In a track tensioner, a welded fork holds the idler wheel between two arms, and this is the left one; 120 are needed a year. From the idler's axis, a cross yoke is welded on 150 mm behind, between 2 and 57.5 mm up; sliding guides lie 59 mm above and 26.6 mm below, the upper one flat to 39.5 mm from the mid-plane, where a fold of 7.5 mm inside radius turns down, the lower one from 15 to 125 mm behind, and a 112 mm roller is centred 207 mm behind and 60 mm below, while the fork slides back by up to 58 mm, 44 mm with the tensioner's piston and 14 mm more against the recoil spring; sideways there is room between the idler's hub, 30 mm from the mid-plane, and a guide at 42 mm. The 25 mm axle has 0.8 mm chamfers, M10 threads in its ends and 0.3 mm of end gap, goes in from the front after welding, and is pulled rearward with 11.3 kN, half of it on each arm, in mud and water.

Of the 12 mm between hub and guide the arm takes 10, which leaves 1.4 mm to the hub and 0.6 mm to the guide. It is cut from S355 plate.

A plain screw through the arm would have to carry 5.65 kN in shear. Instead the inner face has a half-round seat, 25 mm wide and 3 mm deep, open to the front. The axle slides in from there, and the track's pull keeps it home. After chamfer and end gap 1.9 mm of the depth bears: 5,650 / (25 x 1.9) = 119 MPa. The seat's flanks open by 5 degrees for easy entry. A countersunk M10 screw from outside only clamps, and its flush head clears the guide.

Top and bottom edges keep 0.6 mm to the guides. Left sharp, the upper outer edge, 41.4 mm from the mid-plane, would have only 0.34 mm to the upper guide's fold and would ride on it, so it has a 2.5 mm chamfer. Even with the arm against the side guide at 42 mm, its flat top then ends at 39.5 mm, where the fold begins. Behind 100 mm the lower edge rises to 2 mm above the axis, so the arm passes 6 mm over the roller. There it is 56 mm high. The pull acts 30 mm below its middle, and bending and compression give about 42 MPa. The pull also enters at the inner face, 4.05 mm from the plate's middle, and this sideways bending adds up to 5,650 x 4.05 / (56.4 x 10 x 10 / 6) = 24 MPa. That makes about 66 MPa, far below the 355 MPa at which S355 yields.

The roller sets where that rise starts. With the fork all 58 mm back, a lower corner at 105 mm would lie 44 mm ahead of the roller's axis and 34 mm above it, so 55.6 mm away, 0.4 mm inside the roller's 56 mm radius. Starting at 100 mm, the rising edge stays 59.5 mm from that axis, which leaves 3.5 mm.

The part in OpenSCAD (millimetres):

```openscad
/* Left fork arm. The idler's axis is z, and z = 0 is the middle of the plate, 36.4 outward of the idler's mid-plane; x runs to the rear, y up; side gives the countersunk face. The other face has the axle's seat, open to the front, so that the track pulls the axle into it. */

$fn = 96;
eps = 0.01;

AXIS_Z = 148;
FRAME_Z = [62, 212];
CHANNEL_T = 5;
CHANNEL_LOW = 148;
IDLER_BEARING = [25, 52, 16.25, 13];
ARM_T = 10;
ARM_R = 26;
ARM_L = 150;
GUIDE = [110, 20, 10];
GUIDE_PLAY = 0.6;
ARM_SEAT = 3;  // the axle's seat in each arm, H8
ARM_SEAT_D = IDLER_BEARING[0];
ARM_SEAT_FLARE = 5;  // the angle at which the seat's flanks open
ROD_Z = 172;
CLEAR = 11;  // M10
SINK = 2.24;  // head of ISO 10642 over its thread
CHAMFER = 2.5;

function polar(r, angle) = [r * cos(angle), r * sin(angle)];

CROSS_LOW = CHANNEL_LOW + 2 - ROD_Z;
SEAT_FLANK = polar(ARM_SEAT_D / 2, 90 - ARM_SEAT_FLARE);  // where the round of the seat ends
SEAT_MOUTH = SEAT_FLANK + polar(2 * ARM_R, 180 - ARM_SEAT_FLARE);
side = 1;

top = FRAME_Z[1] - CHANNEL_T - GUIDE_PLAY - AXIS_Z;
low = ROD_Z + CROSS_LOW - AXIS_Z;

// A hole from z = 0 down into the piece; sink is the diameter of a 90 degree countersink.
module hole(d, depth, sink) {
    translate([0, 0, -depth - eps])
        cylinder(d = d, h = depth + 2 * eps);
    translate([0, 0, -(sink - d) / 2])
        cylinder(r1 = d / 2, r2 = sink / 2 + eps, h = (sink - d) / 2 + eps);
}

module plate() {
    linear_extrude(ARM_T, center = true) {
        polygon([
            [0, -ARM_R],
            [GUIDE[0] - 10, -ARM_R],
            [GUIDE[0] + 12, low],
            [ARM_L, low],
            [ARM_L, top],
            [25, top],
            polar(ARM_R, 150)
        ]);
        circle(ARM_R);
    }
}

module edge_chamfer() {
    rotate([90, 0, 90])
        linear_extrude(ARM_L + 1)
            polygon([
                [top - CHAMFER - eps, ARM_T / 2 + eps],
                [top + eps, ARM_T / 2 - CHAMFER - eps],
                [top + eps, ARM_T / 2 + eps]
            ]);
}

module seat() {
    translate([0, 0, -ARM_T / 2 - eps])
        linear_extrude(ARM_SEAT + eps) {
            circle(d = ARM_SEAT_D);
            polygon([
                SEAT_FLANK,
                SEAT_MOUTH,
                [SEAT_MOUTH[0], -SEAT_MOUTH[1]],
                [SEAT_FLANK[0], -SEAT_FLANK[1]]
            ]);
        }
}

module arm() {
    difference() {
        plate();
        edge_chamfer();  // keeps the upper outer edge off the upper guide's fold
        seat();
        translate([0, 0, ARM_T / 2])
            hole(CLEAR, ARM_T, 10 * SINK);
    }
}

mirror([0, 0, side < 0 ? 1 : 0])
    arm();
```
